This part stands on the output face of a robot's base reducer and carries the upright motor that drives it. Take that face as zero. A spigot 124 mm across and 6 high rises from it, with four M10 threads on a 150 circle. The motor's face lies at 111 mm, with a 180 mm pilot 4 long and four M12 screws on a 215 circle, 45° from the M10s. Its pinion, 60 mm across, runs in oil and may stand 0.04 mm off centre at most. It plugs into the reducer's input, which turns in the middle, 72 mm across, and rises to height 79. The column leaves a 216 mm opening up to height 21, then screw heads that leave 226 mm up to height 35. The motor weighs 24 kg and reacts with 44 N·m. Oil is filled in here, from the side. Yearly need: 1,500.

Centring the pinion decides how this piece is made. It is turned from thick 6061-T6 tube, with the spigot's bore and the motor's seat cut in one chucking. The bore is 124.01 mm and the seat 180.02, so the two fits let the motor stray 0.005 + 0.01 = 0.015 mm.

The lower body is 215 mm across and passes the column's opening. From height 74 it widens to 244, to put metal round the M12 threads on the 215 circle. The four M10 heads bear on an inner floor 25 mm up, inside a 174 mm bore that a straight driver can enter.

A step 1.2 mm deep round the motor's seat squeezes a 1.5 mm O-ring by a fifth and keeps the oil in at the top. The foot stands in oil too and has no groove, so its face is set in liquid sealant, spread outside the M10 holes. An M18 × 1.5 port goes through the 20.5 mm wall at height 58 for filling.

The part in CadQuery (millimetres):

```python
"""Motor flange."""

import math
import cadquery as cq

EDGE = 1
PITCH = {12: 1.75}
CLEARANCE = {10: 11}
PILOT_H = 4
MOTOR_SPIGOT_D = 124
GLAND_H = 1.2
GLAND_W = 2.2
PEDESTAL_Z = 375
REDUCER_LENGTH, REDUCER_PILOT = 90, 216
TURN_Z = PEDESTAL_Z + REDUCER_LENGTH
MOTOR_1_Z = 580
MOTOR_PILOT, MOTOR_BOLT_CIRCLE = 180, 215


def polar(r, angle):
    return r * math.cos(math.radians(angle)), r * math.sin(math.radians(angle))


MOTOR_FLANGE_H = MOTOR_1_Z - TURN_Z - PILOT_H
MOTOR_FLANGE_R, MOTOR_FLANGE_BORE_R, MOTOR_SEAT_R = REDUCER_PILOT / 2 - 0.5, MOTOR_SPIGOT_D / 2 + 0.005, MOTOR_PILOT / 2 + 0.01
RIM_R, RIM_Z = 122, MOTOR_FLANGE_H - 37
GLAND_R, CAVITY_R = MOTOR_PILOT / 2 + GLAND_W, MOTOR_PILOT / 2 - 3

# The turned outline (r, z), with a chamfer on each square outside corner
MOTOR_FLANGE = [
    (MOTOR_FLANGE_BORE_R, EDGE), (MOTOR_FLANGE_BORE_R + EDGE, 0),
    (MOTOR_FLANGE_R - EDGE, 0), (MOTOR_FLANGE_R, EDGE),
    (MOTOR_FLANGE_R, RIM_Z),
    (RIM_R - EDGE, RIM_Z), (RIM_R, RIM_Z + EDGE),
    (RIM_R, MOTOR_FLANGE_H - EDGE), (RIM_R - EDGE, MOTOR_FLANGE_H),
    (GLAND_R, MOTOR_FLANGE_H), (GLAND_R, MOTOR_FLANGE_H - GLAND_H),
    (MOTOR_SEAT_R, MOTOR_FLANGE_H - GLAND_H), (MOTOR_SEAT_R, MOTOR_FLANGE_H - 8),
    (CAVITY_R + EDGE, MOTOR_FLANGE_H - 8), (CAVITY_R, MOTOR_FLANGE_H - 8 - EDGE),
    (CAVITY_R, 25),
    (MOTOR_FLANGE_BORE_R + EDGE, 25), (MOTOR_FLANGE_BORE_R, 25 - EDGE),
]
body = cq.Workplane("XZ").polyline(MOTOR_FLANGE).close().revolve(360, (0, 0), (0, 1))

# Clearance holes for the flange's own screws
body = body.cut(
    cq.Workplane("XY", origin=(0, 0, -1)).polarArray(150 / 2, 0, 360, 4).circle(CLEARANCE[10] / 2).extrude(27)
)

# Tapped holes for the motor's screws, each with its tap drill's deeper end
drill_r, drill_depth = 12 / 2 - PITCH[12] / 2, 24 + 3 * PITCH[12]
tapped = (
    cq.Workplane("XZ")
    .polyline([(0, 0), (6, 0), (6, -24), (drill_r, -24), (drill_r, -drill_depth), (0, -drill_depth - 0.6 * drill_r)])
    .close()
    .revolve(360, (0, 0), (0, 1))
    .val()
)
body = body.cut(
    cq.Workplane("XY", origin=(0, 0, MOTOR_FLANGE_H))
    .polarArray(MOTOR_BOLT_CIRCLE / 2, 45, 360, 4)
    .eachpoint(lambda loc: tapped.moved(loc), useLocalCoordinates=True)
)

# Oil filler hole through the side
OIL_FILL_1 = cq.Plane(origin=(*polar(MOTOR_FLANGE_R, 163), 58), xDir=(0, 0, 1), normal=(*polar(1, 163), 0))
body = body.cut(cq.Workplane(OIL_FILL_1).circle(18 / 2).extrude(-25))

result = body
```
